A field robot's 11 kg battery slides in from the front and must be guided onto its plug. The same part carries the control electronics above it. Positions are from the centreline (left positive), forward from the bulkhead, and up from the floor.

1. The pack is 280 wide and 300 long; its top is at 164.
2. Two guide rails, 8.5 high, hang over the pack with 1.5 of play. Their screws are at ±78, 33 and 263 forward.
3. The pack enters through a doorway 296 wide, whose frame starts 329 forward. It must not catch on the way in.
4. Control board on top: M3 posts at −128 and −28, 73 and 213 forward.
5. Computer, 0.5 kg and about 40 W with its sensors: M4 threads at 25 and 115, 51 and 155 forward. Both units need cooling.
6. It joins the aluminium floor and bulkhead for good.
7. 40 a year.

One bent channel does both jobs: its sides guide the pack and its top is the electronics shelf. It is laser-cut from 2 mm 5052, which bends and welds well and spreads the computer's heat into the welded body.

The channel is 286 mm wide outside and 282 inside, which leaves 1 mm each side of the pack. Its top face is 176 mm above the floor. The underside is then at 174, which is the pack's 164 plus 1.5 of play and the 8.5 mm guides.

A pack pushed in crooked would meet the front edges of the sides. So each side has a tab there, 100 mm tall, bent out by 20 degrees. The tabs are 24 mm long and widen the mouth by about 8 mm a side, to the width of the doorway, and they end just short of its frame.

Holes for clinched posts and nuts, and for the guides' screws, are cut in the flat.

CAD program (build123d, mm):

```python
"""Battery tunnel.

The solid lies upside down: z runs down from its top face, x to the right, and y backward from 27 behind the bulkhead's front face.
The constants give places with x to the left and z up from the ground, which is 178 below the floor's top face; TUNNEL turns them over.
"""

import math
from build123d import *

FLOOR_Z = 175
FLOOR_T = 3
WALL_Z = FLOOR_Z + FLOOR_T
TUNNEL_W, TUNNEL_TOP, TUNNEL_T, TUNNEL_Y, BULKHEAD_Y = 286, 354, 2, -331, -27
FLARE, FLARE_Z, FLARE_ANGLE = (100, 24), 280, 20  # the tunnel's mouth opens out to the doorway's width
GUIDE_X = 78
GUIDE_SCREWS_Y = (-60, -290)
CONTROL_BOARD = (110, 150)
BOARD_INSET = 5
BOARD_LIFT = 12
COMPUTER_AT = (70, -130)
COMPUTER_FEET = [(x, y) for x in (-45, 45) for y in (-52, 52)]
CLINCH = {3: (4.2, 6.3, 1.5), 4: (5.4, 7.9, 2), 8: (10.5, 12.7, 5.5)}  # shank, body, height
STANDOFF = {3: 4.2, 4: 7.1, 5: 7.1}
UP = (Align.CENTER, Align.CENTER, Align.MIN)
CUT = Mode.SUBTRACT
SIDES = (1, -1)


def around(at, offsets):
    return [(at[0] + x, at[1] + y) for x, y in offsets]


def board_holes(size):
    return [(i * (size[0] / 2 - BOARD_INSET), j * (size[1] / 2 - BOARD_INSET)) for i in SIDES for j in SIDES]


def facing(origin, z, y=(0, 0, 1)):
    """The place whose z and y point the given ways."""
    return Plane(origin, x_dir=Vector(y).cross(Vector(z)), z_dir=z).location


GUIDE_SCREWS = [(s * GUIDE_X, y) for s in SIDES for y in GUIDE_SCREWS_Y]
TUNNEL = facing((0, 0, TUNNEL_TOP), (0, 0, -1), (0, 1, 0))
CONTROL_BOARD_AT = Pos(-78, -170, TUNNEL_TOP - TUNNEL_T + BOARD_LIFT)
TUNNEL_POSTS = [CONTROL_BOARD_AT * Pos(p) for p in board_holes(CONTROL_BOARD)]


def outline(points, plane=Plane.XY):
    with BuildSketch(plane) as sketch:
        with BuildLine():
            Polyline(*points, close=True)
        make_face()
    return sketch.sketch


def boss(d, z0, z1, at=((0, 0),), mode=Mode.ADD):
    """A round boss from z0 to z1 at each place."""
    with Locations(*at), Locations((0, 0, z0)):
        Cylinder(d / 2, z1 - z0, align=UP, mode=mode)


def bore(d, z0, z1, at=((0, 0),)):
    boss(d, z0, z1, at, CUT)


def pierce(d, places, piece=Location()):
    """A hole through the sheet under each fitting; piece is where the sheet itself lies."""
    bore(d, -4, 4, [piece.inverse() * place for place in places])


def setback(t, angle=90):
    """From the outside corner to the start of a bend whose inner radius is one thickness."""
    return 2 * t * math.tan(math.radians(angle / 2))


def flange(a, b, height, t, angle=90, plane=Plane.XY):
    """Bends a flange up from the edge a to b of a sheet that lies on the plane, left of that edge. The height counts from the outside corner."""
    a, b = plane.from_local_coords(a), plane.from_local_coords(b)
    along = (b - a).normalized()
    edge = Face(Wire.make_polygon([a, b, b + plane.z_dir * t, a + plane.z_dir * t]))
    axis = Axis(a + plane.z_dir * 2 * t, -along)
    onward = along.cross(plane.z_dir).rotate(Axis((0, 0, 0), -along), angle)
    revolve(edge, axis, angle)
    if height > setback(t, angle):
        extrude(edge.rotate(axis, angle), height - setback(t, angle), dir=onward)


half = TUNNEL_W / 2 - setback(TUNNEL_T)
corners = [(half, TUNNEL_Y), (half, BULKHEAD_Y), (-half, BULKHEAD_Y), (-half, TUNNEL_Y)]
with BuildPart() as tunnel:
    extrude(outline(corners), TUNNEL_T)
    flange(*corners[:2], TUNNEL_TOP - WALL_Z, TUNNEL_T)
    flange(*corners[2:], TUNNEL_TOP - WALL_Z, TUNNEL_T)
    for s in SIDES:
        side = Plane(facing((s * (TUNNEL_W / 2 - TUNNEL_T), TUNNEL_Y, TUNNEL_TOP - FLARE_Z), (s, 0, 0), (0, 1, 0)))
        flange((-FLARE[0] / 2, 0), (FLARE[0] / 2, 0), FLARE[1], TUNNEL_T, FLARE_ANGLE, side)
    bore(3.9, 0, TUNNEL_T, GUIDE_SCREWS)
    pierce(STANDOFF[3], [post * Pos(0, 0, -BOARD_LIFT) for post in TUNNEL_POSTS], TUNNEL)
    pierce(CLINCH[4][0], [Pos(x, y, TUNNEL_TOP) for x, y in around(COMPUTER_AT, COMPUTER_FEET)], TUNNEL)

result = tunnel.part
```
